Inside a robot's sweeping roller, a motor shaft has to turn the tube around it. This part links the two.

The tube is aluminium with a 30 mm bore, and the part stays in it for good. The shaft is 6 mm across with a flat, 5.5 mm over the flat, which starts 2 mm from the motor's face and is 14 mm long. Take the start of the flat as datum.

Rated torque is 0.15 N m, with 0.4 N m at a stall, at 1,800 rpm. Service staff pull the roller off the motor by hand and push a new one on without seeing the shaft, which lies more than 80 mm inside the tube. Some dust gets in. One per robot, 2,000 a year.

A blind push onto the shaft needs a slip fit and a guide. The D-shaped hole has 0.1 mm of play at its tight end, and a funnel 8 mm wide at its mouth finds the shaft's end.

About 13 mm of the flat engages. At 0.4 N m the load on half the flat is 400 / 1.1 = 360 N over 1.66 x 13 mm, or 17 MPa on average, which glass-filled nylon takes. The hole's draft makes its tight end bear first, so wear there under stalls is to be tested. The outside is 29.94 mm across near the web and tapers slightly, which leaves a thin gap for epoxy in the 30 mm bore. The bond carries only 27 N at that radius.

A solid plug would sink and warp in the mould. So a 2.2 mm web at the motor's end joins a thin rim to the hub, and four 1.4 mm ribs stiffen them. Everything behind the web is open, so two mould plates are enough.

The part in CadQuery (millimetres):

```python
"""Brush dog."""

import math
import cadquery as cq

ROOT_R = 0.6
CORE_BORE = 30
BRUSH_SHAFT = (6, 5.5, 16)


def tan(degrees):
    return math.tan(math.radians(degrees))


def turned(corners):
    """An outline in radius and height, turned about z."""
    return cq.Workplane("XZ").polyline(corners).close().revolve(360, (0, 0), (0, 1))


def inside_corner(edge):
    """Whether the edge is a sharp inside corner of the groove and its ribs."""
    box = edge.BoundingBox()
    rib_top_side = edge.geomType() == "LINE" and edge.Center().z > 11
    return box.zmin > 1 and box.zmax < 13 and not rib_top_side


def d_section(plane, d, flat):
    x = flat - d / 2
    y = math.sqrt((d / 2) ** 2 - x**2)
    return plane.moveTo(x, -y).lineTo(x, y).threePointArc((-d / 2, 0), (x, -y)).close()


def dog_funnel():
    return turned([(0, -1), (BRUSH_SHAFT[0] / 2 + 2, -1), (BRUSH_SHAFT[0] / 2 - 0.7, 1.7), (0, 1.7)])


rim = CORE_BORE / 2 - 0.03
dog = turned([(0, 0), (rim - 0.5, 0), (rim, 0.5), (rim - 0.14, 14), (rim - 1.9, 14), (rim - 2.1, 2.2), (5.6, 2.2), (5.4, 14), (0, 14)])

# ribs, narrowing upward by 0.7 degrees
narrowing = 2 * 10 * tan(0.7)
rib = (
    cq.Workplane("XY", origin=((5 + rim - 1) / 2, 0, 2))
    .rect(rim - 6, 1.4)
    .workplane(offset=10)
    .rect(rim - 6 - narrowing, 1.4 - narrowing)
    .loft(ruled=True)
)
for a in range(45, 360, 90):
    dog = dog.union(rib.rotate((0, 0, 0), (0, 0, 1), a))
dog = dog.edges().filter(inside_corner).fillet(ROOT_R)

# D-shaped shaft bore, widening upward by 0.55 degrees
d, flat = BRUSH_SHAFT[0] + 0.1, BRUSH_SHAFT[1] + 0.1
widening = 2 * 14 * tan(0.55)
bore = d_section(cq.Workplane("XY"), d, flat)
bore = d_section(bore.workplane(offset=14), d + widening, flat + widening).loft(ruled=True)
dog = dog.cut(bore).cut(dog_funnel())

result = dog
```
